Behind the main spar of a UAV's inner wing panel, a second member ties the rear ends of the ribs together and holds the two skins apart. It runs straight from the root rib's outer face, 84.2 mm from the aircraft's middle, to just short of a kink at 655, with its back 333 mm behind the leading edge. The lower skin is flat there and the upper one rises forward at about 12.5°, their inner faces being 19.4 mm apart 4.5 mm ahead of that back; air load on the skins is about 540 Pa at 4 g, the main spar takes the bending, and the yearly need is 400.

This member mostly needs glue area and a true height, so it can be thin. I cut it from 0.6 mm 5052-H32, which bends readily at a 1 mm inside radius, and fold two flanges forward, each reaching 9 mm from the back of the web.

The lower flange is square to the web. The upper one rises forward at 11.8°: the channel is 18.2 mm high at its back and about 20 mm at the flange's edge. That is 0.7° flatter than the skin, so the glue thickens from about 0.12 mm at the back to 0.23 mm at the edge, which it fills easily. A square flange would touch the skin along one line and leave a wedge of glue.

The length of 569 mm leaves a bond line at the root and 2 mm before the kink. The section is the same from end to end, so one piece serves either wing.

The part in build123d (millimetres):

```python
"""Inner rear spar.

The origin is at the middle of its length, on the web's back at half its height; x runs forward, y along the span, z up.
"""

from math import radians, sqrt, tan
from build123d import *

ADD = Mode.ADD
CUT = Mode.SUBTRACT
BOND = 0.12  # bond line
HEAVY_PLY = 6
ROOT_Y = 78
KINK_Y = 655
CHORD = 407
TIP_CHORD = 265
SWEEP_BACK = 100
PANEL = 1346
SKIN = 0.6
EDGE = 2 * SKIN + BOND
FOIL_NOSE = 0.035
FOIL_CROWN = 0.235
ROOT_GAP = 0.2
REAR_SPAR, REAR_FLANGE, REAR_T, REAR_R = 74, 9, 0.6, 1  # ahead of the trailing edge


def slab(xs, ys, zs, mode=ADD):
    with Locations((sum(xs) / 2, sum(ys) / 2, sum(zs) / 2)):
        Box(abs(xs[1] - xs[0]), abs(ys[1] - ys[0]), abs(zs[1] - zs[0]), mode=mode)


def foil_top(chord, t, inset=0):
    way = Vector(-2 * t, FOIL_CROWN - 2 * FOIL_NOSE * t - 3 * FOIL_CROWN * t * t).normalized()
    return Vector(-chord * t * t, EDGE + chord * (1 - t * t) * (FOIL_NOSE + FOIL_CROWN * t)) + Vector(-way.Y, way.X) * inset


def foil_height(chord, aft, inset=0):
    """The height of the upper face, that far behind the leading edge."""
    shift = foil_top(chord, sqrt(aft / chord), inset).X + aft
    return foil_top(chord, sqrt((aft + shift) / chord), inset).Y


def station(s):
    """Leading edge and chord, that far along the outer panel."""
    return -SWEEP_BACK * s / PANEL, CHORD + (TIP_CHORD - CHORD) * s / PANEL


def rear_top(s):
    """The height at which the rear spar's sloping flange would meet its web."""
    chord = station(s)[1]
    return foil_height(chord, chord - REAR_SPAR - REAR_FLANGE / 2, SKIN + 0.18) - REAR_FLANGE / 2 * tan(radians(REAR_SLOPE))


REAR_SLOPE = 11.8
SPAR_FOOT, SPAR_START = SKIN + BOND, ROOT_Y + ROOT_GAP + HEAVY_PLY + BOND


def channel(length, top, flange, thick, radius, slope=0, taper=0):
    """A bent channel along y: its web's back on x = 0, its flanges forward. top is the height at y = 0; both flanges close in by taper."""
    def bar(inset):
        with BuildPart() as solid:
            slab((inset, flange + inset), (0, length), (-100, 100))
            for way, lean in ((1, slope), (-1, 0)):
                normal = Vector(-tan(radians(lean)), taper / length, way).normalized()
                split(bisect_by=Plane(Vector(0, 0, way * top / 2) - normal * inset, z_dir=normal), keep=Keep.BOTTOM)
            fillet([e for e in solid.edges() if e.length > 0.9 * length and e.center().X < inset + 0.1], radius + thick - inset)
        return solid.part
    with BuildPart() as spar:
        add(bar(0))
        add(bar(thick), mode=CUT)
    return spar.part


INNER_SPAR_L = KINK_Y - 2 - SPAR_START
REAR_H = [rear_top(s) - SPAR_FOOT for s in (0, PANEL)]

with BuildPart() as spar:
    add(Pos(0, -INNER_SPAR_L / 2, 0) * channel(INNER_SPAR_L, REAR_H[0], REAR_FLANGE, REAR_T, REAR_R, REAR_SLOPE))

result = spar.part
```
